At the tail of a racing drone, a video antenna must lean back at 30° above level. Design the bracket that holds its connector.

Datum: midway between the two tail standoffs, at the underside of the top plate; y points rearward, sizes in mm.
- Standoffs: round, 5.06 across over their top 7 and 4.4 below that, at x = ±13.5. The bracket should grip them without screws and go on from above, before the top plate.
- Antenna axis: in the middle plane. The connector's outer seat is centred 9.8 behind and 5.75 below the datum.
- SMA connector: 6.35 thread, with an 8 mm hexagon on the inner side. A 10 mm washer and a nut go outside.
- A battery plug lies below, its top 23 under the datum.
- The antenna reaches 55 out and gets knocked in crashes.
- Outdoors; 2,000 a year.

The connector's hole rises at 30° from level while the standoff holes are upright. A mould would need a slide for that, so at 2,000 a year I print the bracket in PA12 powder. It needs no tool, and the nylon gives a little when the antenna is hit.

Two sleeves, 9 mm across and 6.5 mm tall, fit the standoffs. Printed holes vary by some 0.3 mm either way, so these are drawn and printed at 4.6 mm, then reamed to 5.0 mm. Printed at 5.0 mm, a large one would come out at 5.3 mm and hang loose on its standoff; from 4.6 mm the largest is 4.9 mm, which still leaves the reamer 0.1 mm to cut. The 0.06 mm of interference grips, and the top plate then keeps the bracket from rising.

A bridge joins the sleeves and carries an oval tab, 24 × 12.6 mm and 3 mm thick, square to the antenna. Its 6.5 mm hole leaves the SMA thread only 0.15 mm, so it is drilled to size after printing. Behind it a 10.4 mm round relief clears the hexagon, which measures 9.2 mm over its corners, so the connector seats flat. At 6.5 mm tall, the sleeves stay on the standoffs' thick ends. The tab hangs lowest, 12.7 mm under the top plate, and clears the battery plug by 10 mm.

CAD program (build123d, mm):

```python
"""Antenna mount. Stands about the middle between the tail standoffs, with its top face at z = 0."""

from math import cos, radians, sin, tan
from build123d import *

PLATE_T = 2
BUTTON_HEAD_H = 1.65
STANDOFF_L = 31
MOUNT_BORE, REAMER_CUT = 5, 0.4  # finished diameter, and how much narrower the holes are printed
STANDOFF_PAIRS = [(13.5, -68.5), (12.25, -31.5), (15, 31.5), (13.5, 61.5)]
(NOSE_X, NOSE_Y), (TAIL_X, TAIL_Y) = STANDOFF_PAIRS[0], STANDOFF_PAIRS[3]
BOTTOM_Z = BUTTON_HEAD_H
DECK_Z = BOTTOM_Z + PLATE_T
TOP_Z = DECK_Z + STANDOFF_L
SMA_HOLE = 6.5
ANTENNA_RISE = 30
ANTENNA_Y, ANTENNA_Z = 71.3, TOP_Z - 5.75
MOUNT_H = 6.5
MOUNT_SLEEVE_D = 9
MOUNT_BRIDGE = (63.3, 67.3)
MOUNT_TAB = (12, 6.3, 3)  # half width, half height, thickness
MOUNT_RELIEF_D = 10.4
HIGH = (Align.CENTER, Align.CENTER, Align.MAX)


def rounded(corners):
    """A face from corners (x, y) or (x, y, radius), each rounded by its own radius."""
    points = [Vector(c[0], c[1]) for c in corners]
    ends, edges = [], []
    for k, (corner, p) in enumerate(zip(corners, points)):
        back, on = (points[k - 1] - p).normalized(), (points[(k + 1) % len(points)] - p).normalized()
        r, half = corner[2] if len(corner) > 2 else 0, radians(back.get_angle(on)) / 2
        ends.append((p + back * (r / tan(half)), p + (back + on).normalized() * (r / sin(half) - r), p + on * (r / tan(half))) if r else (p, p, p))
    for (a, middle, b), following in zip(ends, ends[1:] + ends[:1]):
        if (a - b).length > 1e-6:
            edges.append(Edge.make_three_point_arc(a, middle, b))
        if (b - following[0]).length > 1e-6:
            edges.append(Edge.make_line(b, following[0]))
    face = Face(Wire(edges))
    return face if face.normal_at().Z > 0 else -face


def both_sides(half):
    """The corners of one side, followed by their mirror images."""
    return half + [(-c[0], *c[1:]) for c in reversed(half) if c[0]]


def pairs(points):
    return [(side * x, y) for x, y in points for side in (1, -1)]


def polar(r, angle):
    return r * cos(radians(angle)), r * sin(radians(angle))


ANTENNA = Plane((0, ANTENNA_Y, ANTENNA_Z), x_dir=(1, 0, 0), z_dir=(0, *polar(1, ANTENNA_RISE)))

stem = Plane(ANTENNA.origin - Vector(0, TAIL_Y, TOP_Z), x_dir=ANTENNA.x_dir, z_dir=ANTENNA.z_dir)
(front, rear), (wide, high, thick) = (y - TAIL_Y for y in MOUNT_BRIDGE), MOUNT_TAB
with BuildPart() as mount:
    with BuildSketch():
        add(rounded(both_sides([(TAIL_X - 5, front, 2), (TAIL_X - 2, -2), (TAIL_X + 3.6, 2.6), (TAIL_X, rear, 6)])))
        with Locations(pairs([(TAIL_X, 0)])):
            Circle(MOUNT_SLEEVE_D / 2)
    extrude(amount=-MOUNT_H)
    with BuildSketch(stem):
        Ellipse(wide, high)
    extrude(amount=-thick)
    with Locations(stem):
        Cylinder(SMA_HOLE / 2, 4 * thick, mode=Mode.SUBTRACT)
        with Locations((0, 0, -thick)):
            Cylinder(MOUNT_RELIEF_D / 2, 12, align=HIGH, mode=Mode.SUBTRACT)
    with Locations(pairs([(TAIL_X, 0)])):
        Cylinder((MOUNT_BORE - REAMER_CUT) / 2, MOUNT_H, align=HIGH, mode=Mode.SUBTRACT)

result = mount.part
```
